A 10 W LED lamp is screwed straight to the outside of a flat 12.7 mm plastic plate, and this housing keeps it dry at 100 m (1.0 MPa) and cools it. With its front face as datum, two M3 screws come through the plate 21.5 and 41.5 mm back and reach about 4.3 mm in; the lamp turns on the rear one when aimed by hand. In front, a 21 mm window, 3 mm thick, seals on an O-ring of 1.5 mm cord and 18 mm mean diameter under a 29 mm bezel, whose four M2 screws on a 25 mm circle reach 3.5 mm in. The 14 mm LED board's underside is 7 mm behind the window's inner face, with a driver 10.8 mm across and 16 mm long behind it. An M10 x 1.5 cable gland with a 10 mm shank enters from the rear, and seals on an O-ring of 10 mm bore and 1.5 mm cord under its 16.5 mm flange. Sea water; 300 a year.

I turn a plain barrel from aluminium 6061, 32 mm across and 47 mm long, and anodise it. The LED board sits on a bare step between a 14.2 mm and an 11 mm bore, so its heat enters the thick wall at once.

The mounting decides the diameter. A flat milled 1 mm deep gives an 11 mm wide seat on the plate. From it two blind M3 holes go in, threaded for 5.2 mm, and the tip of their tap drill still leaves 2 mm of metal before the dry bore. The bezel's M2 threads are blind too, 4.2 mm deep, outside the window's recess.

That recess is 1 mm deep and the O-ring's gland 1.15 mm, so the squeeze is 23% whatever the screws' torque. An 8 mm floor holds the gland's thread. A shallow groove runs round the barrel near its rear; its edges are chamfered 0.3 mm, because the hand aims the lamp there.

CAD program (FreeCAD, mm):

```python
"""Lower lamp body. A plain barrel, screwed to the side plate on its flat; the blind holes stay 2 mm clear of the dry room."""

import math

import FreeCAD as App
import Part
from FreeCAD import Vector

PITCH = {2: 0.4, 2.5: 0.45, 3: 0.5, 4: 0.7, 5: 0.8, 10: 1.5}
PORT_D = 10
PORT_SEAT_D = 14
PORT_SEAT_DEPTH = 1.15


class LOWER_LAMP:
    d = 32
    length = 47
    screw_r = 12.5
    window_d = 21
    seal_d = 18
    led_d = 14
    led_seat = 8
    driver_bore = 11


LAMP_SEAM = (-41, -39.5, 0.5)  # round the lower lamp, near its rear end: from, to, deep
SEAM_BREAK = 0.3  # chamfer on both edges of the seam, where the hand aims the lamp
LAMP_FLAT, LAMP_REACH, LAMP_FOOT_THREAD = 15, 41.5, 5.2  # the lower lamp lies on a flat, its mouth so far ahead of the pivot
BEZEL_THREAD = 4.2
WINDOW_SUNK = 1
LAMP_FLOOR = 8
LOCK_R = 20


def polar(radius, angle):
    return radius * math.cos(math.radians(angle)), radius * math.sin(math.radians(angle))


def circle_of(radius, count, start=0):
    return [polar(radius, start + 360 * k / count) for k in range(count)]


def section(points):
    """A face through points; they are radius and height."""
    corners = [Vector(r, 0, z) for r, z in points]
    return Part.Face(Part.makePolygon(corners + corners[:1]))


def holes(shape, places, axis, diameter, depth):
    """Holes that enter at each place, against axis."""
    return shape.cut([Part.makeCylinder(diameter / 2, depth, place, axis * -1) for place in places])


def drill_depth(size, thread):
    """How deep the tap drill's full diameter goes under a blind thread."""
    return thread + 2.5 * PITCH[size]


def tapped(shape, places, axis, size, thread):
    """Blind threads over their tap drill's hole."""
    shape = holes(shape, places, axis, size, thread)
    return holes(shape, places, axis, size - PITCH[size], drill_depth(size, thread))


LAMP_GLAND_W = 2
LAMP_GLAND_DEPTH = 1.15
WINDOW_PLAY, WINDOW_LEAD_IN = 0.1, 0.3
LAMP_FLAT_HOLES = [Vector(LAMP_FLAT, 0, z - LAMP_REACH) for z in (0, LOCK_R)]


def bezel_screws(lamp):
    return circle_of(lamp.screw_r, 4, 45)


def lamp_section(lamp, outside):
    """`outside` runs from the mouth to the rear end. The LED's board lies on the step in the bore, so that the heat goes to the water."""
    recess, mouth, room, rear = lamp.window_d / 2 + WINDOW_PLAY, lamp.led_d / 2 + 0.1, lamp.driver_bore / 2, -lamp.length
    return [(mouth, -WINDOW_SUNK), (recess, -WINDOW_SUNK), (recess, -WINDOW_LEAD_IN), (recess + WINDOW_LEAD_IN, 0), *outside, (PORT_SEAT_D / 2, rear), (PORT_SEAT_D / 2, rear + PORT_SEAT_DEPTH),
            (PORT_D / 2, rear + PORT_SEAT_DEPTH), (PORT_D / 2, rear + LAMP_FLOOR), (room, rear + LAMP_FLOOR), (room, -lamp.led_seat), (mouth, -lamp.led_seat)]


def lower_lamp_section():
    rim, rear, (far, near, deep) = LOWER_LAMP.d / 2, -LOWER_LAMP.length, LAMP_SEAM
    seam = [(rim, near + SEAM_BREAK), (rim - SEAM_BREAK, near), (rim - deep, near), (rim - deep, far), (rim - SEAM_BREAK, far), (rim, far - SEAM_BREAK)]
    return lamp_section(LOWER_LAMP, [(rim - 1, 0), (rim, -1), *seam, (rim, rear + 1), (rim - 1, rear)])


def lamp_body(lamp, outline):
    body = section(outline).revolve(Vector(0, 0, 0), Vector(0, 0, 1), 360)
    floor = Vector(0, 0, -WINDOW_SUNK - LAMP_GLAND_DEPTH)
    gland = Part.makeCylinder((lamp.seal_d + LAMP_GLAND_W) / 2, LAMP_GLAND_DEPTH, floor)
    gland = gland.cut(Part.makeCylinder((lamp.seal_d - LAMP_GLAND_W) / 2, LAMP_GLAND_DEPTH, floor))
    return body.cut(gland)


rim, rear = LOWER_LAMP.d / 2, -LOWER_LAMP.length
body = lamp_body(LOWER_LAMP, lower_lamp_section())
body = body.cut(Part.makeBox(rim, 2 * rim + 2, LOWER_LAMP.length + 2, Vector(LAMP_FLAT, -rim - 1, rear - 1)))
body = tapped(body, [Vector(x, y, 0) for x, y in bezel_screws(LOWER_LAMP)], Vector(0, 0, 1), 2, BEZEL_THREAD)
body = tapped(body, LAMP_FLAT_HOLES, Vector(1, 0, 0), 3, LAMP_FOOT_THREAD)

result = body.removeSplitter()
Part.show(result)
```
